A castor on an indoor robot stands beside the suspension lever that loads it. One part has to bridge the two. The datum is the castor's swivel axis; sizes in mm.
- Castor top plate: 67 across the robot, 77 along it, top face 100 above the floor; holes for M8 at 51.5 across by 61.5 along.
- Lever: 25 wide, centred 46.5 inboard, underside 108 above the floor; two M8 threads 40 apart along the robot.
- The wheel trails by 30 and may point any way.
- Castor load 155 N, shocks to 465 N.
- It rises and falls through a floor opening 102 across by 94 along, centred 12.75 inboard.
- 300 a year.

A flat plate is enough, because the castor's top and the lever's underside are level planes 8 mm apart. It is laser-cut from 8 mm aluminium 6061-T6 and drilled.

The worst case has the wheel trailing outboard, 30 mm beyond the swivel. At the inboard castor holes the lever arm is then 56 mm and the moment 26 N m. With two 9 mm holes, 61 mm of width remains, so the stress is 40 MPa at most.

The plate measures 92.5 x 79 mm. It covers the full width of lever and castor, and leaves 4.7 mm across and 7.5 mm along to the opening's edges. All six holes are plain 9 mm holes: the lever has its own threads, and the castor is bolted through.

The part in FreeCAD (millimetres):

```python
"""Castor pad. Reaches out from under the rocker's tail; the origin is on the castor's swivel axis."""

import FreeCAD as App
import Part
from FreeCAD import Vector

TRACK = 400
BRAKE_L = 30
BRAKE_FACE = -34
ROCKER_T, BRAKE_BACK = 25, BRAKE_FACE - BRAKE_L
CASTOR_X = 170
ROCKER_X = TRACK / 2 + BRAKE_BACK - ROCKER_T / 2
PAD_T = 8
PAD_SCREWS = 40
CLEAR = {3: 3.4, 4: 4.5, 5: 5.5, 6: 6.6, 8: 9}
CASTOR_PL = 77  # plate length
CASTOR_PW = 67  # plate width
CASTOR_HX = 61.5  # bolt holes apart, along the plate's length
CASTOR_HY = 51.5  # bolt holes apart, along its width

inboard = CASTOR_X - ROCKER_X
length = inboard + (CASTOR_PW + ROCKER_T) / 2
width = CASTOR_PL + 2
pad = Part.makeBox(length, width, PAD_T, Vector(CASTOR_PW / 2 - length, -width / 2, 0))
pad = pad.makeFillet(6, [e for e in pad.Edges if abs(e.Length - PAD_T) < 1e-6])

holes = [(x, y) for x in (-CASTOR_HY / 2, CASTOR_HY / 2) for y in (-CASTOR_HX / 2, CASTOR_HX / 2)]
holes += [(-inboard, y) for y in (-PAD_SCREWS / 2, PAD_SCREWS / 2)]
pad = pad.cut([Part.makeCylinder(CLEAR[8] / 2, PAD_T + 2, Vector(x, y, -1)) for x, y in holes])

result = pad
Part.show(result)
```
